A sewer camera pod tilts between two arms that roll together about the pipe's axis. Design the piece that holds it. x runs forward along the roll axis.
- Spindle flange behind: 48 mm across, x = 0 to 4, four M3 screws at 45° on a 39 mm circle, leads through its centre.
- Pan axis: x = 83.5. Pod: 49 mm wide, its brow sweeps a 46.8 mm radius, swings 120° each way and must be stopped just beyond.
- Pan bearings: 12 × 18 × 4 mm, outer faces 33 mm from the roll axis, with a seal on the 12 mm shaft inboard.
- To house: a 16 × 38 mm gearmotor with 20-tooth pinion, driving a 44-tooth, module 0.5 gear on the left pan shaft; a 52 × 26 mm board on the right.
- Sealed covers on flats at ±33 mm, screws at x = 7.5, 45.5 and 83.5, ±22.5 mm high.
- Lamp caps at x = 105.5.
- 300 N sideways at x = 117; watertight; 200 a year.

Bearings, seals and flange must all lie true to two crossing axes, so the fork is one piece of aluminium 6061. It is turned to 90 mm, then milled from all six sides and anodised black, with threads and seats masked.

The gap is 50 mm wide, 0.5 mm a side round the pod. Its root at x = 36 clears the pod's sweep by 0.7 mm. A ledge there, 3 mm deep and 2.4 mm high, catches the pod's brow just past 120°.

The arms are 8 mm thick and 56 mm high. At the root, 300 N × 81 mm = 24 N m gives 41 MPa, or about 50 MPa if a fifth of the section goes to holes.

The motor lies across the solid root, 60 mm behind the pan axis. Two pins in the left arm carry idlers to bridge that distance. The left lamp's lead runs in a 3.2 mm deep groove under the gears. Each pan seal sits in a closed groove, so pressure can't push it out.

The part in build123d (millimetres):

```python
"""Fork. X along the roll axis, Y along the pan axis. The brief's x = 0 lies at X = 166.5 here."""

import math
from build123d import *

CRAWLER_AT, CRAWLER_HEADING = (170, -125), 218
SEAM = 0.2
GROOVE_W = 2
GROOVE_DEPTH = 1.15
X_GROOVE_W = 2
X_GROOVE_DEPTH = 1.55
X_GAP = 0.1
AXLE_PITCH = 80
AXLES = (AXLE_PITCH, 0, -AXLE_PITCH)
AXLE_BEARING = (12, 24, 6)
WHEEL_BEARING = (17, 30, 7)
TYRE_D = 110
HEAD_D = 90
ROLL_BEARING = (25, 41, 8)
FINE_MODULE = 0.5
PINION_TEETH = 20
PAN_TEETH = 44
SERVO_D = 16
SERVO_PCD = 13
SERVO_WALL = 4
FORK_X, FORK_DISC, FORK_ROOT, FORK_TIP, FORK_H, FORK_GAP, GAP_BEVEL = 166.5, 182, 202.5, 272, 56, 50, 1.5
FLANGE_D, FLANGE_T, FLANGE_PCD, FLANGE_SEAL_D = 48, 4, 39, 29
ARM_FACE = 33
ARM_COVER_TO = 268
ARM_SCREWS = [(x, z) for x in (174, 212, 250) for z in (-22.5, 22.5)]
PAN_X = 250
PAN_BEARING = (12, 18, 4)
PAN_SEAL_Y = 26.9
PAN_STOP = (3, 2.4)  # a ledge in the fork's root, which the pod's brow meets at 121 degrees
DOWEL_HOLE = 3.98  # for pressed 4 mm dowels
PAN_STEP = FINE_MODULE * PAN_TEETH
PAN_IDLERS = (PAN_X - 2 * PAN_STEP, PAN_X - PAN_STEP)
PAN_MOTOR_X = PAN_IDLERS[0] - FINE_MODULE * (PAN_TEETH + PINION_TEETH) / 2
WIRE_X, WIRE_ROOM_X, TIP_WIRE_Y, TIP_WIRE_Z = 176.5, 180, 30, 12
LEAD_HOLE = 2.8
LEAD_GROOVE = 2.5
LEAD_GROOVE_DEPTH = 3.2
LEAD_WAY = [(WIRE_X, 0), (WIRE_X, 6), (WIRE_X + 6, TIP_WIRE_Z), (PAN_X + 6, TIP_WIRE_Z)]
HEAD_BOARD_X = 214
HEAD_BOARD_SCREWS = [(-10.5, -9.5), (22.5, -9.5)]
CAP_SCREWS = [(30, -21.5), (30, 21.5)]
TIGHT_ON_SHAFT = (AXLE_BEARING, WHEEL_BEARING)  # both rings of the roll bearing are clamped; the other bearings are tight in their seats
BEARING_RELIEF = 0.3  # behind a seat, clear of the inner ring
PITCH = {2: 0.4, 2.5: 0.45, 3: 0.5, 4: 0.7, 5: 0.8, 6: 1, 10: 1.5}
CLEAR = {2: 2.4, 2.5: 2.9, 3: 3.4, 4: 4.5, 5: 5.5, 6: 6.6}
COUNTERBORE = {2: 4.4, 2.5: 5.3}  # more room round a cap screw's head than round its shank


def plane(origin, normal, x=None):
    return Plane(origin, x_dir=x or ((0, 1, 0) if normal[0] else (1, 0, 0)), z_dir=normal)


def circle_of(pcd, count, start=0):
    return [(pcd / 2 * math.cos(a), pcd / 2 * math.sin(a)) for a in (math.radians(start + 360 * k / count) for k in range(count))]


def seat_d(bearing):
    """H7 for an outer ring that slides in, M7 for one that is pressed."""
    return round(bearing[1] + (0.012 if bearing in (*TIGHT_ON_SHAFT, ROLL_BEARING) else -0.012), 3)


def half_section(*corners):
    """A turned piece's half section in XZ: corners (r, z), or (r, z, chamfer)."""
    points = []
    for before, corner, after in zip(corners[-1:] + corners, corners, corners[1:] + corners[:1]):
        here = Vector(corner[0], 0, corner[1])
        points += [here + (Vector(n[0], 0, n[1]) - here).normalized() * corner[2] for n in (before, after)] if corner[2:] else [here]
    return Face(Wire.make_polygon(points))


class Drilling(BasePartObject):
    """A stepped hole that goes down from each location: corners (r, depth)."""

    def __init__(self, *corners):
        section = half_section((0, -corners[0][1]), *((r, -depth) for r, depth in corners), *([(0, -corners[-1][1])] if corners[-1][0] else []))
        super().__init__(Solid.revolve(section, 360, Axis.Z), mode=Mode.SUBTRACT)


def plain_hole(d, depth, lead=0.0):
    Drilling(*([(d / 2 + lead, 0), (d / 2, lead)] if lead else [(d / 2, 0)]), (d / 2, depth))


def tapped_hole(d, depth):
    core, drilled = d - PITCH[d], depth + 2 * PITCH[d]
    Drilling((d / 2, 0), (d / 2, depth), (core / 2, depth), (core / 2, drilled), (0, drilled + 0.3 * core))


def reamed_hole(d, depth):
    pilot = round(d - 0.2, 1)
    Drilling((d / 2, 0), (d / 2, depth), (pilot / 2, depth), (pilot / 2, depth + 0.6), (0, depth + 0.6 + 0.3 * pilot))


def counterbored_hole(d, depth, head_d, above):
    """From the seat of the screw's head."""
    Drilling((head_d / 2, -above), (head_d / 2, 0), (CLEAR[d] / 2, 0), (CLEAR[d] / 2, depth))


def seal_groove(loop, face):
    """An O-ring groove along a loop, sunk in a face."""
    outer, inner = sorted((loop.offset_2d(way * GROOVE_W / 2) for way in (1, -1)), key=lambda wire: -wire.length)
    extrude(face * Face(outer, [inner]), GROOVE_DEPTH, dir=-face.z_dir, mode=Mode.SUBTRACT)


def x_groove_d(shaft_d):
    return round(shaft_d + 2 * X_GROOVE_DEPTH, 2)


def sealed_bore(shaft_d, depth, *grooves):
    """A shaft's way through a wall, with an X-ring's groove at each of these depths."""
    r, root, half = shaft_d / 2 + X_GAP, x_groove_d(shaft_d) / 2, X_GROOVE_W / 2
    Drilling((r, 0), *[corner for at in sorted(grooves) for corner in ((r, at - half), (root, at - half), (root, at + half), (r, at + half))], (r, depth))


crawler = Location((*CRAWLER_AT, TYRE_D / 2), (0, 0, CRAWLER_HEADING))
sides = [crawler, crawler * Rot(0, 0, 180)]  # left, right
stubs = [side * Location(plane((x, 0, 0), (0, 1, 0), (0, 0, 1))) for side in sides for x in AXLES]
corners = [stubs[k] for k in (0, 2, 3, 5)]

seat = FORK_X + FLANGE_T
with BuildPart() as fork:
    revolve(Rot(0, 90, 0) * half_section((0, seat), (FLANGE_D / 2, seat), (FLANGE_D / 2, FORK_X, 0.4), (HEAD_D / 2, FORK_X, 0.5), (HEAD_D / 2, FORK_TIP), (0, FORK_TIP)), Axis.X)
    with BuildSketch(Plane.XZ):  # flats
        for way in (1, -1):
            Polygon(*[(x, way * z) for x, z in [(FORK_DISC, FORK_H / 2), (FORK_TIP, FORK_H / 2), (FORK_TIP, HEAD_D), (FORK_DISC, HEAD_D)][::way]], align=None)
    extrude(amount=HEAD_D, both=True, mode=Mode.SUBTRACT)
    for start, level, height in ((FORK_ROOT, PAN_STOP[1] / 2, HEAD_D), (FORK_ROOT, -PAN_STOP[1] / 2, -HEAD_D), (FORK_ROOT + PAN_STOP[0], -PAN_STOP[1] / 2, PAN_STOP[1])):
        with BuildSketch(Plane((start, 0, level))):
            RectangleRounded(HEAD_D, FORK_GAP, 5.5, align=(Align.MIN, Align.CENTER))
        extrude(amount=height, mode=Mode.SUBTRACT)
    gap = edges().filter_by_position(Axis.Y, -FORK_GAP / 2 - SEAM, FORK_GAP / 2 + SEAM).filter_by_position(Axis.X, FORK_ROOT - SEAM, FORK_TIP).group_by(Axis.Z)
    chamfer(gap[0] + gap[-1], GAP_BEVEL)
    with Locations(*[plane((seat, y, z), (-1, 0, 0)) for y, z in circle_of(FLANGE_PCD, 4, 45)]):
        tapped_hole(3, 7)
    seal_groove(Wire.make_circle(FLANGE_SEAL_D / 2), plane((seat, 0, 0), (-1, 0, 0)))
    with Locations(plane((seat, 0, 0), (-1, 0, 0))):
        plain_hole(12, WIRE_ROOM_X - seat)
    for way in (1, -1):
        face = plane((0, way * ARM_FACE, 0), (0, way, 0))
        with BuildSketch(face):
            with Locations(((FORK_X + ARM_COVER_TO + SEAM - 10) / 2, 0)):
                Rectangle(ARM_COVER_TO + SEAM - FORK_X + 10, HEAD_D)
        extrude(amount=HEAD_D, mode=Mode.SUBTRACT)
        with Locations(face * Pos(PAN_X, 0)):
            plain_hole(seat_d(PAN_BEARING), PAN_BEARING[2], 0.3)
            plain_hole(PAN_BEARING[1] - 2, PAN_BEARING[2] + BEARING_RELIEF)
            sealed_bore(PAN_BEARING[0], 9, ARM_FACE - PAN_SEAL_Y)
        for x, z in ARM_SCREWS:
            with Locations(face * Pos(x, z)):
                tapped_hole(2.5, 6) if x < FORK_ROOT else plain_hole(2.5, 9)
        with BuildSketch(face):  # way for the tip lamp's lead
            with Locations((PAN_X + 6, -way * TIP_WIRE_Z)):
                SlotOverall(9, 3.5)
        extrude(amount=TIP_WIRE_Y - 1.8 - ARM_FACE, mode=Mode.SUBTRACT)
        with Locations(plane((FORK_TIP, way * TIP_WIRE_Y, TIP_WIRE_Z), (1, 0, 0))):
            plain_hole(LEAD_HOLE, 14)
        with Locations(*[plane((FORK_TIP, way * y, z), (1, 0, 0)) for y, z in CAP_SCREWS]):
            tapped_hole(2.5, 5)
    left, right = plane((0, ARM_FACE, 0), (0, 1, 0)), plane((0, -ARM_FACE, 0), (0, -1, 0))
    with Locations(left * Pos(WIRE_X, 0)):
        plain_hole(8, 2 * ARM_FACE)
    with BuildSketch(left):
        for (x0, z0), (x1, z1) in zip(LEAD_WAY, LEAD_WAY[1:]):
            SlotCenterPoint(((x0 + x1) / 2, -(z0 + z1) / 2), (x1, -z1), LEAD_GROOVE)
    extrude(amount=-LEAD_GROOVE_DEPTH, mode=Mode.SUBTRACT)
    with Locations(right * Pos(PAN_MOTOR_X, 0)):
        plain_hole(SERVO_D + 0.5, 2 * ARM_FACE - SERVO_WALL)
    with Locations(left * Pos(PAN_MOTOR_X, 0)):
        plain_hole(7, SERVO_WALL)
    with Locations(*[left * Pos(PAN_MOTOR_X, way * SERVO_PCD / 2, -2.1) for way in (1, -1)]):
        counterbored_hole(2, 2, COUNTERBORE[2], 3)
    with Locations(*[left * Pos(x, 0) for x in PAN_IDLERS]):
        reamed_hole(DOWEL_HOLE, 5)
    with Locations(*[right * Pos(HEAD_BOARD_X + x, z) for x, z in HEAD_BOARD_SCREWS]):
        tapped_hole(2, 4.8)

result = fork.part
```
